A light telescopic shaft above open food cases turns a robot's gripper, and this piece joins the shaft's square aluminium tube to the universal joint below it. Taking the face of the joint's 28 mm hub as datum, the joint has a 12 mm square bore 14.2 mm deep with a 4 mm cross pin 7 mm in; the tube is 35 mm square outside, with a mouth 32.4 mm square, 12.5 mm deep and 1.7 mm in the corners, and has its own 4 mm cross pin, parallel to the first, 6 mm from its end. It passes about 3 N m at work and 42 N m if the gripper jams, must not rust or shake loose as it reverses, and 24 are needed a year.

Two square fits carry the torque of a jam, and the pins hold the parts together. One end is a stub 11.9 mm across flats and 14 mm long, the other a plug 32.3 mm square and 12 mm long. Each has 0.1 mm of play. Retaining compound takes it up in the joint's bore; in the tube the tight cross pin keeps the plug from rattling. Between them a 3 mm flange, as large as the tube, gives both neighbours a stop.

It is milled from 303 bar in two set-ups. 303 resists rust and cuts easily, and 24 a year justify no tooling. At the stub's root, counting only the 11.9 mm circle inside the square, 42 N m gives 16T/πd³ = 127 MPa in shear. Soft annealed 303 may yield at 190 MPa in tension, or 110 MPa in shear, so a jam can start to yield the stub's surface. The whole circle yields only at πd³τ/12 = 48 N m, so the stub still carries the jam, with about 15% in hand. The stub's corners are rounded to 14.8 mm, so they clear the corners of the bore. The plug's 2 mm corners clear the tube's 1.7 mm ones.

The model, in CadQuery:

```python
"""Lower head."""

import cadquery as cq

LEAD_IN = 0.5  # chamfer on the ends of the stub and the plug
JOINT_HALF = 30
JOINT_SQUARE = 12
JOINT_PIN_AT = 23
CROSS_PIN = 4
STUB_L = 14
STUB_D = 14.8
STUB_PLAY = 0.1
SHAFT_TUBES = (45, 35)
SHAFT_WALL = 1.5
HEAD_FLANGE_T = 3
HEAD_PLUG_L = 12
HEAD_PLAY = 0.1
MOUTH_WALL = 1.3


def square_stub(part, root, way):
    """Four flats and the pin's hole, on a stub that runs up (1) or down (-1) from this z in the part being built."""
    square = JOINT_SQUARE - STUB_PLAY
    flats = cq.Workplane("XY", origin=(0, 0, root)).rect(square, square).extrude(way * STUB_L)
    pin = (
        cq.Workplane("YZ", origin=(0, 0, root + way * (JOINT_HALF - JOINT_PIN_AT)))
        .circle(CROSS_PIN / 2)
        .extrude(STUB_D / 2, both=True)
    )
    return part.intersect(flats).cut(pin)


def make_shaft_head(tube):
    """z = 0 on the joint's hub; a square plug toward +z fits the tube, which drives it."""
    plug = tube - 2 * MOUTH_WALL - HEAD_PLAY
    stub = cq.Workplane("XY").circle(STUB_D / 2).extrude(-STUB_L).faces("<Z").edges().chamfer(LEAD_IN)
    stub = square_stub(stub, 0, -1)
    flange = cq.Workplane("XY").rect(tube, tube).extrude(HEAD_FLANGE_T).edges("|Z").fillet(2 * SHAFT_WALL)
    head_plug = (
        cq.Workplane("XY", origin=(0, 0, HEAD_FLANGE_T))
        .rect(plug, plug)
        .extrude(HEAD_PLUG_L)
        .edges("|Z")
        .fillet(2)
        .faces(">Z")
        .edges()
        .chamfer(LEAD_IN)
    )
    pin = (
        cq.Workplane("YZ", origin=(0, 0, HEAD_FLANGE_T + HEAD_PLUG_L / 2))
        .circle(CROSS_PIN / 2)
        .extrude(tube / 2, both=True)
    )
    return flange.union(stub).union(head_plug).cut(pin)


result = make_shaft_head(SHAFT_TUBES[1])
```
